Each storey of a birdhouse has a floor in two equal pieces that meet along a seam through the pole's axis. Design that piece. Datum is the axis, with x along the seam and y outward, in mm.

- Pole and ropes pass within x ±42, y ±18.
- Back-to-back dividers, 1.2 thick together, stand on the seam with 12-wide tabs at x ±150.
- Cross dividers, 0.6 thick, stand at x ±76 with 12-wide tabs at y 30 and 120.
- The upper floor also rests on the lower storey's dividers and on the end panels' flanges, which reach in to x ±214.5.
- M3 screws: end panels (±220.5, 110), rail posts (±160, 229), door catches (0 and ±152, 114.5).
- The catches, 8 wide, dip through the floor at y 151 and 166.5.
- Under the lower storey, M5 screws at (±52, 0) carry a lock that holds 200 N. It reaches x ±63, y ±42, and its rope eyelets rise 0.6 into the floor's lower layer, within x ±44.2.

The porch rail reaches x ±235, y 244. Nests put 16 N on each piece. It is outdoors and must be light. Yearly: 20,000.

Both halves should come from one die, so the seam must fit itself when one piece is turned round. On one side of the pole a flat tongue reaches 12 mm past the centreline. On the other, a tongue is joggled down by one thickness and reaches equally far. Two pieces then lap over and under each other, and in the lower storey the lock's M5 screws pass through both layers and bind them. The upper floor has no lock; there the end panels, each screwed to both pieces, hold them together.

The sheet is aluminium 3003, 0.6 mm thick, for low mass. It gets its stiffness from a 12 mm rim turned down at the front and ends, and from a rib on the joggled tongue. The rib starts 80 mm from the axis, to stay clear of the lock and the cross dividers.

A 90 x 38 mm well passes pole and ropes. Slots take the divider tabs, and 9.5 mm square openings give the 8 mm catches room to dip. A progressive die pierces, notches and forms the piece from coil; paint follows.

CAD program (FreeCAD, mm):

```python
"""Floor half. Its top is z = 0, and it lies toward -y: the brief's outward y is -y here."""

import math

import FreeCAD as App
import Part
from FreeCAD import Vector

SHEET, ROOM, BODY_L, BODY_W = 0.6, 152, 457, 305
FLOOR_L, FLOOR_W, RIM, SEAM_RIB_X = 470, 490, 12, 80
LAP, JOGGLE, LAP_END, WELL_L, WELL_W = 12, 5, 212, 90, 38
FLANGE_SCREW = 8
PANEL_SCREW_Y = 110
RELIEF = 1.6
TAB_W = 12
SEAM_TAB_X = 150
SHORT_TAB_Y = (30, 120)
CLIP_SCREW = 38
CUTOUT, CUTOUT_Y = 9.5, (-1.5, 14)  # where each door catch dips through the floor
POST_X = 160
POST_SCREW_Y = 229
CASE_SCREW_X = 52
M3_HOLE = 3.4
M5_HOLE = 5.5
PANEL_SCREW_X = BODY_L / 2 - FLANGE_SCREW
CLIP_Y = BODY_W / 2 - CLIP_SCREW

X_AXIS = Vector(1, 0, 0)
Z_AXIS = Vector(0, 0, 1)


def folded(points, t=SHEET):
    """Section of a sheet about its middle line, in the YZ plane, with inside radii of t."""
    points = [Vector(0, y, z) for y, z in points]
    ways = [(b - a).normalize() for a, b in zip(points, points[1:])]
    marks = [(points[0], ways[0])]
    for p, u, v in zip(points[1:], ways, ways[1:]):
        half = u.getAngle(v) / 2
        reach = 1.5 * t * math.tan(half)
        inset = 1.5 * t * (1 / math.cos(half) - 1)
        marks += [
            (p - u * reach, u),
            (p + (v - u).normalize() * inset, (u + v).normalize()),
            (p + v * reach, v),
        ]  # start, middle and end of the bend
    marks.append((points[-1], ways[-1]))

    left = [p + X_AXIS.cross(w) * (t / 2) for p, w in marks]
    right = [p - X_AXIS.cross(w) * (t / 2) for p, w in reversed(marks)]
    edges = []
    for side, other in ((left, right), (right, left)):
        edges.append(Part.LineSegment(side[0], side[1]).toShape())
        for i in range(1, len(side) - 1, 3):
            edges.append(Part.Arc(side[i], side[i + 1], side[i + 2]).toShape())
            edges.append(Part.LineSegment(side[i + 2], side[i + 3]).toShape())
        edges.append(Part.LineSegment(side[-1], other[0]).toShape())
    return Part.Face(Part.Wire(edges))


def flange(length, leg, t=SHEET):
    """A square bend along x, at the edge of a sheet that lies on z = 0 toward -y; its outer face is y = 0."""
    section = folded([(-4 * t, t / 2), (-t / 2, t / 2), (-t / 2, leg)], t)
    return section.extrude(Vector(length, 0, 0)).translated(Vector(-length / 2, 0, 0))


def rounded(length, width, radius, x, y, depth):
    """A block with rounded corners, centred on (x, y), from z = 0 down."""
    block = Part.makeBox(length, width, depth, Vector(x - length / 2, y - width / 2, -depth))
    upright = [e for e in block.Edges if abs(e.tangentAt(e.FirstParameter).z) > 0.9]
    return block.makeFillet(radius, upright)


def drill(diameter, x, y):
    """A round hole through the floor."""
    return Part.makeCylinder(diameter / 2, 2 * SHEET, Vector(x, y, -2 * SHEET))


inner = WELL_L / 2
sheet_w = FLOOR_W / 2 - 2 * SHEET
sheet_l = FLOOR_L - 4 * SHEET
part = Part.makeBox(sheet_l, sheet_w, SHEET, Vector(-sheet_l / 2, -sheet_w, -SHEET))
part = part.fuse(rounded(LAP_END - inner, 2 * LAP, 2, -(inner + LAP_END) / 2, 0, SHEET))
part = part.cut(
    rounded(
        LAP_END + RELIEF - inner + 4, WELL_W, 0.8, (inner + LAP_END + RELIEF) / 2 - 2, 0, SHEET
    )
)
part = part.cut(rounded(WELL_L, WELL_W, 0.8, 0, 0, SHEET))

# this tongue laps under the other half, and its edge is turned down as a rib
tongue = folded(
    [
        (-WELL_W / 2, -SHEET / 2),
        (-LAP - JOGGLE, -SHEET / 2),
        (-LAP - 0.5, -1.5 * SHEET),
        (LAP, -1.5 * SHEET),
        (LAP, -RIM),
    ]
).extrude(Vector(LAP_END - inner, 0, 0))
part = part.fuse(tongue.translated(Vector(inner, 0, 0)))

# the rib ends short of lock and dividers
part = part.cut(rounded(SEAM_RIB_X, 8 * SHEET, 0.5, SEAM_RIB_X / 2, LAP, RIM))

part = part.fuse(
    flange(FLOOR_L - 6 * SHEET, RIM)
    .rotated(Vector(0, 0, 0), X_AXIS, 180)
    .translated(Vector(0, -FLOOR_W / 2, 0))
)
side = FLOOR_W / 2 - 3 * SHEET
for way in (-1, 1):
    part = part.fuse(
        flange(side, RIM)
        .rotated(Vector(0, 0, 0), X_AXIS, 180)
        .rotated(Vector(0, 0, 0), Z_AXIS, 90 * way)
        .translated(Vector(way * FLOOR_L / 2, -side / 2, 0))
    )

m3_points = [(way * PANEL_SCREW_X, -PANEL_SCREW_Y) for way in (-1, 1)]
m3_points += [(way * POST_X, -POST_SCREW_Y) for way in (-1, 1)]
m3_points += [(x, -CLIP_Y) for x in (-ROOM, 0, ROOM)]
holes = [drill(M3_HOLE, x, y) for x, y in m3_points]
holes += [
    rounded(CUTOUT, CUTOUT, 0.5, x, -BODY_W / 2 - y, 2 * SHEET)
    for y in CUTOUT_Y
    for x in (-ROOM, 0, ROOM)
]
holes += [drill(M5_HOLE, x, 0) for x in (-CASE_SCREW_X, CASE_SCREW_X)]
holes += [
    rounded(TAB_W + 1, 3 * SHEET, 0.5, x, 0, 2 * SHEET) for x in (-SEAM_TAB_X, SEAM_TAB_X)
]
holes += [
    rounded(2 * SHEET, TAB_W + 1, 0.5, x, -y, 2 * SHEET)
    for y in SHORT_TAB_Y
    for x in (-ROOM / 2, ROOM / 2)
]
part = part.cut(holes)

result = part.removeSplitter()
Part.show(result)
```
